Two opposed screws push on a lever from either side to turn a sextant's small mirror, then lock it. Design the screw.

1. Datum: the lever's centreline in mid-position. The lever is 3.5 mm wide.
2. Each screw runs in an M2.5 thread in a yoke wall that extends from 4 to 8.75 mm from the datum.
3. It must be able to push the lever at least 1.2 mm past mid-position.
4. The navigator turns it at sea, by hand, with a plain pin 1.4 mm in diameter. The screws lie close against the instrument's back, so a screwdriver cannot be brought in line with them.
5. It must be possible to turn it in small steps from any position.
6. Salt spray.
7. 400 a year, two per instrument.

A pin from the side means a head with cross holes. Two 1.5 mm holes pass through it at right angles, so one of four openings comes round every quarter turn.

The head is 5 mm in diameter and 3.5 mm long, which leaves 1 mm of metal on each side of a hole along the axis. The shank is 8.5 mm long. In mid-position it spans 2.25 mm of gap and 4.75 mm of yoke, and the remaining 1.5 mm is how far it can push before the head meets the yoke.

The screw is turned from free-cutting brass and then cross-drilled. A relief under the head lets the threading tool run out. The outside is tumbled to take off burrs and varnished against spray, with the thread masked.

The model, in CadQuery:

```python
"""Capstan screw. z = 0 is the underside of the head, and the shank points down; in mid-position the lever's centreline is at z = -10.25."""

import cadquery as cq

PITCH = {2: 0.4, 2.5: 0.45, 3: 0.5, 4: 0.7, 14: 1, 16: 0.5, 18: 0.5, 21: 0.75}  # ISO metric, fine from M14
CAPSTAN_D, CAPSTAN_H, CAPSTAN_L, CAPSTAN_HOLE = 5, 3.5, 8.5, 1.5


def section(*points):
    """The half section of a turned piece, through (diameter, z) corners."""
    return cq.Workplane("XZ").polyline([(d / 2, z) for d, z in points]).close()


def relief(d):
    return max(1.1, 1.6 * PITCH[d])


def stud(d, shoulder, tip):
    """Corners of an outside thread from its shoulder: relief, crest and chamfer."""
    out, depth = 1 if tip > shoulder else -1, 0.7 * PITCH[d]
    root, start = d - 2 * depth, shoulder + out * relief(d)
    return [(root, shoulder), (root, start), (d, start), (d, tip - out * depth), (root, tip)]


def hole(d, plane, z=0):
    return cq.Workplane(plane, origin=(0, 0, z)).circle(d / 2).extrude(CAPSTAN_D, both=True)


screw = (
    section((0, -CAPSTAN_L), *stud(2.5, 0, -CAPSTAN_L)[::-1], (CAPSTAN_D, 0), (CAPSTAN_D, CAPSTAN_H - 0.2),
            (CAPSTAN_D - 0.4, CAPSTAN_H), (0, CAPSTAN_H))
    .revolve(360, (0, 0, 0), (0, 1, 0))
    .cut(hole(CAPSTAN_HOLE, "XZ", CAPSTAN_H / 2))
    .cut(hole(CAPSTAN_HOLE, "YZ", CAPSTAN_H / 2))
)

result = screw
```
